- Draws the lower left edge of a ride-on dinosaur's body and holds foam and skin off the machinery.
- Datum: x runs aft from the front posts, y is to the left of the middle, z is above the floor.
- It lies on the outside of five steel hoops, and crosses them at about these places (x, y, z in mm): neck -165, 42, 490; chest -10, 106, 403; belly 352, 102, 359; rump 774, 92, 388; tail ring 1012, 40, 503.
- A battery tray reaches aft to x = 901 and 83 mm to each side. Its underside is at z = 456, and the rod should stay at least 20 mm below it.
- Visitors lean on the skin: 50 N by hand at any point.
- Indoor use; one per ride, 100 a year.

The longest free span, belly to rump, is 422 mm. Held at both ends, it is bent most by 50 N at a third of its length: 50 x 422 x 4 / 27 = 3.1 N m. A 6 mm rod sees 147 MPa, which S235 bears; a 4 mm rod would see about 500 MPa and stay bent.

The rod is bent cold from round bar about 1.26 m long and welded where it touches the hoops. It has six bends, all to one centre-line radius of 48 mm, so a single former does.

Three bends lie at hoops. The other three are free: two round the breast before and behind the chest hoop, and one lies at x = 905. A straight run from rump to tail would pass only about 5 mm under the tray's rear edge. The last bend drops the rod to some 33 mm below it.

The model, in build123d:

```python
"""Left belly rod. In this program y is negative on the left."""

import math
from functools import cache
from build123d import *

LEFT, RIGHT = SIDES = (-1, 1)  # sign of y
TUBE = 25
HALF = 100  # middle to rail
TOP_Z, LOW_Z = 690, 440
RAIL_END = 769
TOP_CROSS_X = (515, 743)  # two cross tubes between the top rails
CAP_T = 2
AXLE_D = 33
SEAT_CENTRE_Z = 605
NECK_X = -165
NECK_HOOP = [(30, 485), (64, 530), (64, 610), (35, 645)]
TAIL_BASE_X, TAIL_Z, TAIL_BASE_R = 1012, 562, 66
ROD, HEAVY_ROD = 6, 8
BITE = 0.02  # crossing rods sink into each other as they are welded
CHEST_X, CHEST_HOOP = -9.5, [(75, 385), (172, 470), (208, 620), (150, 722)]
BELLY_RING, RUMP_RING = (352, 543, 204), (RAIL_END + CAP_T + ROD / 2, 540, 172)  # x, z, radius
ARCH_X, ARCH_ANGLE, HANGER_X = (335, 497), 51, 890
SPINE_ROD_Y = 17
TRAY_HALF = 83


def side_view(x, z):
    return Vector(x, 0, z)


def rise(a, b):
    return math.degrees(math.atan2(b.Z - a.Z, b.X - a.X))


SEAT_R = math.hypot(HALF, TOP_Z - SEAT_CENTRE_Z) + TUBE / 2
TRAY_Z = LOW_Z + AXLE_D / 2


def bends(points, radius):
    """Start, middle and end of the arc at each corner of a bent rod."""
    points, arcs = [Vector(p) for p in points], []
    for a, corner, b in zip(points, points[1:], points[2:]):
        u, v = (a - corner).normalized(), (b - corner).normalized()
        half = math.radians(u.get_angle(v)) / 2
        arcs.append((corner + u * radius / math.tan(half), corner + (u + v).normalized() * radius * (1 / math.sin(half) - 1), corner + v * radius / math.tan(half)))
    return arcs


def centre_line(points, radius=0):
    here, edges = Vector(points[0]), []
    for arc in bends(points, radius):
        edges += [Edge.make_line(here, arc[0]), Edge.make_three_point_arc(*arc)]
        here = arc[2]
    return Wire([*edges, Edge.make_line(here, points[-1])])


def hoop(x, half, radius, closed=True):
    """A hoop across the body from the corners of its right half, upward; a closed one has its seam low on the right."""
    right, left = [Vector(x, y, z) for y, z in half], [Vector(x, -y, z) for y, z in half[::-1]]
    if not closed:
        return centre_line(right + left, radius)
    seam, way = right[0] + (right[1] - right[0]) * 0.6, (right[1] - right[0]).normalized() * 0.25
    return centre_line([seam + way, *right[1:], *left, right[0], seam - way], radius)


def arc(x, z, radius, half_angle=179.9):
    """An arch or ring across the body, open at the bottom."""
    return Wire([Edge.make_three_point_arc(*(Vector(x, 0, z) + Vector(0, 0, radius).rotate(Axis.X, a) for a in (-half_angle, 0, half_angle)))])


def ring(x, z, radius):
    """A ring across the body with its seam low on the right."""
    return arc(x, z, radius).rotate(Axis((x, 0, z), (1, 0, 0)), 62)


def lay(points, d, radius, rests):
    """Shifts the corners of a rod until it lies on what it crosses. rests: {corner: (centre line, diameter)}."""
    points = [Vector(p) for p in points]
    for _ in range(9):
        for k, (line, size) in rests.items():
            gap, here, there = centre_line(points[max(k - 1, 0):k + 2], radius).distance_to_with_closest_points(line)
            points[k] += (here - there).normalized() * ((d + size) / 2 - BITE - gap)
    return points


NECK = hoop(NECK_X, NECK_HOOP, 16), HEAVY_ROD
CHEST = hoop(CHEST_X, CHEST_HOOP, 100), ROD
BELLY, RUMP = (ring(*BELLY_RING), ROD), (ring(*RUMP_RING), ROD)
ARCHES = [(arc(x, SEAT_CENTRE_Z, SEAT_R + ROD / 2 - BITE, ARCH_ANGLE), ROD) for x in ARCH_X]
TAIL_BASE = ring(TAIL_BASE_X, TAIL_Z, TAIL_BASE_R), HEAVY_ROD
TAIL_STRUT_D, TAIL_STRUT_WAY = 16, (side_view(TOP_CROSS_X[1], TOP_Z), side_view(TAIL_BASE_X, TAIL_Z + TAIL_BASE_R))
TAIL_SLOPE = math.radians(rise(*TAIL_STRUT_WAY))
HANGER_Z = TOP_Z + (HANGER_X - TOP_CROSS_X[1]) * math.tan(TAIL_SLOPE) - ((TAIL_STRUT_D + HEAVY_ROD) / 2 - BITE) / math.cos(TAIL_SLOPE)
HANGER = hoop(HANGER_X, [(TRAY_HALF + HEAVY_ROD / 2, TRAY_Z + 6), (TRAY_HALF + HEAVY_ROD / 2, HANGER_Z)], 24, closed=False), HEAVY_ROD
STRINGER_R = 48


@cache
def stringer(name, s=LEFT):
    """The centre line of a contour rod on flank s."""
    front, back = NECK_X - 6, TAIL_BASE_X + 6
    points, rests = {
        "shoulder": ([(front, 55, 632), (CHEST_X, 153, 708), (BELLY_RING[0], 140, 699), (500, 118, 688), (RUMP_RING[0], 118, 675), (HANGER_X, 85, 638), (back, 52, 614)],
                     {0: NECK, 1: CHEST, 2: BELLY, 4: RUMP, 5: HANGER, 6: TAIL_BASE}),
        "flank": ([(front, 70, 551), (CHEST_X, 203, 568), (60, 209, 567), (BELLY_RING[0], 210, 553), (RUMP_RING[0] - 27, 199, 540), (RUMP_RING[0] + 8, 176, 538), (back, 56, 517)],
                  {0: NECK, 1: CHEST, 3: BELLY, 5: RUMP, 6: TAIL_BASE}),
        "belly": ([(front, 42, 490), (-90, 70, 462), (CHEST_X, 106, 403), (72, 104, 380), (BELLY_RING[0], 102, 359), (RUMP_RING[0], 92, 388), (905, 62, 420), (back, 40, 503)],
                  {0: NECK, 2: CHEST, 4: BELLY, 5: RUMP, 7: TAIL_BASE}),
        "back": ([(front, SPINE_ROD_Y, 651), (-88, SPINE_ROD_Y, 680), (CHEST_X, SPINE_ROD_Y, 729), (88, SPINE_ROD_Y, 748), (ARCH_X[0], SPINE_ROD_Y, 757), (ARCH_X[1] + 6, SPINE_ROD_Y, 757)],
                 {0: NECK, 2: CHEST, 4: ARCHES[0], 5: ARCHES[1]}),
    }[name]
    return centre_line(lay([(x, s * y, z) for x, y, z in points], ROD, STRINGER_R, rests), STRINGER_R)


line = stringer("belly")
d = ROD

with BuildPart() as piece:
    with BuildSketch(Plane(line @ 0, z_dir=line % 0)):
        Circle(d / 2)
    sweep(path=line)

result = piece.part
```
